The upper arm of a robot waitress is a light plastic sleeve round a steel tube. Two small pieces in each arm have to keep the sleeve in the middle.

- Tube: 22 mm outside, zinc plated.
- Sleeve: 36 mm bore, about 0.1 kg. It carries nothing, but guests touch it and it mustn't rattle.
- On assembly the pieces are pushed along the tube for up to 220 mm and must then stay put while the sleeve slides over them.
- Both diameters vary by a tenth or two.

Needed: 480 a year.

A soft ring takes up the tolerances and stops any rattle, so the bush is rubber, laser cut from 8 mm sheet. That needs no mould, and 480 a year don't pay for one.

The bore is 21.6 mm, 0.4 under the tube, so the ring grips where it is left. The outside is 36.4 mm, 0.4 over the sleeve's bore. Each fit is thus squeezed by 0.2 mm a side. That covers a tenth or two of variation and can still be pushed on by hand. But the grip doesn't hold the ring under a dry sleeve: the sleeve presses the ring on both faces and rubs on the larger one, so it would drag the ring along the tube. The sleeve's bore must therefore be wetted with soapy water before it slides on, and the tube kept dry.

The 8 mm thickness keeps the ring from tipping over while the sleeve slides on. The load is only the sleeve's weight and a guest's touch.

The model, in build123d:

```python
"""Arm bush."""

from build123d import *

ON_BASE = (Align.CENTER, Align.CENTER, Align.MIN)
WALL = 4
ARM_D = 44
PIPE_D = 22
ARM_BUSH_T = 8
ARM_BUSH_GRIP = 0.4


def holes(points, d):
    """Holes along z, right through the piece that is being built."""
    with Locations(*[p[:2] for p in points]):
        Cylinder(d / 2, 400, mode=Mode.SUBTRACT)


with BuildPart() as bush:
    Cylinder((ARM_D + ARM_BUSH_GRIP) / 2 - WALL, ARM_BUSH_T, align=ON_BASE)
    holes([(0, 0)], PIPE_D - ARM_BUSH_GRIP)

result = bush.part
```
